A wheel leg of a crop-scanning portal vehicle hangs from two upright 40 mm steel tubes, and this part joins the leg's bracket to them at one level. Measured sideways from the bracket's middle line, the tube centres stand at -150 and +60 mm; the bracket's flat back faces the tubes and ends at +80 mm. The bracket is 8 mm thick there and has clearance holes for M12 bolts at -42 and +42 mm. The crew resets the leg's height in the field and can reach the bolts from the bracket's side only. At peak drive on uneven ground the two bolts together pull 12 kN away from the tubes. Forty are needed a year.

Two bolts pull 6 kN each between tubes 210 mm apart, so this is a short beam. Taken as simply supported, it sees 3.43 kN x 108 mm = 370 N m at the inner bolt.

I cut it by laser from 12 mm S355 plate, 245 x 60 mm, and weld it across both tubes. At the bolt hole the section is 48 x 12²/6 = 1,152 mm³, which gives 321 MPa against a yield of 355. A 10 mm plate would reach 463 MPa, and S235 would yield even at 12 mm. The welds' stiffness is left as reserve.

The 12 mm also gives an M12 thread one diameter of length. The holes are tapped in the plate, so the crew needs one spanner and no nuts behind. They are drilled and tapped after welding, because welding heat would pull them off the bracket's pattern. The outer end stops flush with the bracket.

The model, in CadQuery:

```python
"""Leg strap."""

import cadquery as cq

INNER_X = 980
KINGPIN_X = 1130
STRAP_H = 60
STRAP_T = 12
STRAP_BOLT_X = 42
RAIL_W = 160

X0 = INNER_X - KINGPIN_X - 15
X1 = RAIL_W / 2

# A flat plate with rounded corners, lying evenly about z = 0.
strap = (
    cq.Workplane("XY")
    .center((X0 + X1) / 2, 0)
    .box(X1 - X0, STRAP_H, STRAP_T)
    .edges("|Z")
    .fillet(8)
)

# Holes through a plate or a floor that lies at z = 0.
bolts = (
    cq.Workplane("XY")
    .pushPoints([(-STRAP_BOLT_X, 0), (STRAP_BOLT_X, 0)])
    .circle(12 / 2)
    .extrude(STRAP_T, both=True)
)

result = strap.cut(bolts)
```
